- Three of these hold up a removable work shelf inside a steel washer tub, one each on the front, rear and left walls.
- Datum: the wall's inner face and the seat level.
- The shelf stands on a turned-down flange, 1.2 mm thick and 22 mm deep, whose outer face is 9.2 mm from the wall. It must not slide off when a part is shoved about.
- Worst load: 200 N, all on one ledge.
- The shortest wall is straight for 360 mm. On the long walls a pressed bead starts 1.9 mm above seat level.
- Cleaner stands 10 mm below the seat, with splashing above.
- No holes through the wall.
- 30,000 a year.

With a bead only 1.9 mm above the seat, there is no room to fix anything to the wall above it. The fixing leg therefore hangs down, 20 mm long, and is spot welded, which leaves the wall unpierced.

From that leg the section turns out into a seat 19 mm wide and up into a 7 mm lip. The shelf's flange stands in the trough and can shift at most about 7 mm before the lip catches it.

The worst case is the flange against the lip, about 17 mm from the wall. 200 N there, spread over 320 mm of 1.21 mm sheet, gives about 45 N/mm².

The section is constant and 30,000 a year are needed, so it is roll formed from DC01 coil and cut to 340 mm, inside the 360 mm straight. It is powder coated with the tub.

CAD program (OpenSCAD, mm):

```openscad
// Ledge. Its wall is y = 0. The lip keeps the work shelf from sliding off.

$fn = 96;

SHEET = 1.21;
BEND_R = 2;
LEDGE_L = 340;
LEDGE_W = 19;
LEDGE_H = 20;
LEDGE_LIP = 7;

// Centres of the bends at the lip and at the wall
LIP_BEND = [-LEDGE_W + SHEET + BEND_R, BEND_R];
WALL_BEND = [-SHEET - BEND_R, -SHEET - BEND_R];

function arc(centre, r, from, to, steps = $fn / 4) =
    [for (i = [0:steps])
        let (a = from + (to - from) * i / steps)
        centre + r * [cos(a), sin(a)]];

module profile() {
    polygon(concat(
        [[-LEDGE_W, LEDGE_LIP]],
        arc(LIP_BEND, BEND_R + SHEET, 180, 270),
        arc(WALL_BEND, BEND_R, 90, 0),
        [[-SHEET, -LEDGE_H], [0, -LEDGE_H]],
        arc(WALL_BEND, BEND_R + SHEET, 0, 90),
        arc(LIP_BEND, BEND_R, 270, 180),
        [[-LEDGE_W + SHEET, LEDGE_LIP]]
    ));
}

rotate([90, 0, 90])
    linear_extrude(height = LEDGE_L, center = true)
        profile();
```
